A crane lifts a carrier by four round horns, 36 mm across, each resting in one of these. The crane has no gripper: to let go it sinks 43 mm, moves 57 mm sideways and rises. On its return a horn may be 20 mm off to either side and must still settle in the middle. With the horn's axis as datum, the part is carried by an upright steel plate square to that axis, 66 mm wide and reaching 51 mm below it. The horn's tip stays 12 mm from this plate, give or take 12, and the carrier's end face is 94 mm from it, with the same float. Each horn brings 3.8 kN at rest. The air is wet and corrosive, and 40 are made a year.

A V does both jobs: it centres the horn and has nothing to open. I give it 60 degrees and a 52 mm mouth with pointed lips. A horn 26 mm off would stand on a lip, but with friction of 0.2 one 22 mm off still slides in. At the 20 mm asked, the lip's edge meets the horn 6 mm from its middle, a slope of 19.5 degrees, so it slides as long as friction stays below 0.35. The lips end 9 mm above the axis. After sinking 43 mm they are 16 mm below the horn, free to move aside.

The horn sits on the flanks, and a flat floor 20 mm below the axis leaves 2 mm under it. Each flank takes 3.8 kN. Beside the floor the walls are 18 mm thick, and 25 mm of steel lies underneath.

Along the horn it is 50 mm thick, which keeps at least 26 mm of horn in the V at the worst float. At 54 mm wide and 45 mm deep below the axis, it leaves 6 mm of plate at the sides and below for the weld. It is plasma-cut from S355 plate, with the lower corners and those of the V's floor rounded to 3 mm.

The model, in CadQuery:

```python
"""Pickup hook. A V saddle with pointed lips, drawn about the axis of the horn that lies in it. It centres a horn that is 20 off."""

import math
import cadquery as cq

HOOK_T, HOOK_W, HOOK_MOUTH, HOOK_ANGLE, HOOK_FLOOR, HOOK_DROP = 50, 54, 52, 60, 20, 45  # floor and drop count down from the horn's axis
HORN_D = 36

lean = math.radians(HOOK_ANGLE / 2)
apex = -HORN_D / 2 / math.sin(lean)
lip = apex + HOOK_MOUTH / 2 / math.tan(lean)
half = [((-HOOK_FLOOR - apex) * math.tan(lean), -HOOK_FLOOR), (HOOK_MOUTH / 2, lip), (HOOK_W / 2, lip), (HOOK_W / 2, -HOOK_DROP)]
hook = (
    cq.Workplane("XY")
    .polyline(half + [(-x, z) for x, z in half[::-1]])
    .close()
    .extrude(HOOK_T / 2, both=True)
    .edges("|Z")
    .filter(lambda e: e.Center().y < 0)
    .fillet(3)
)

result = hook
```
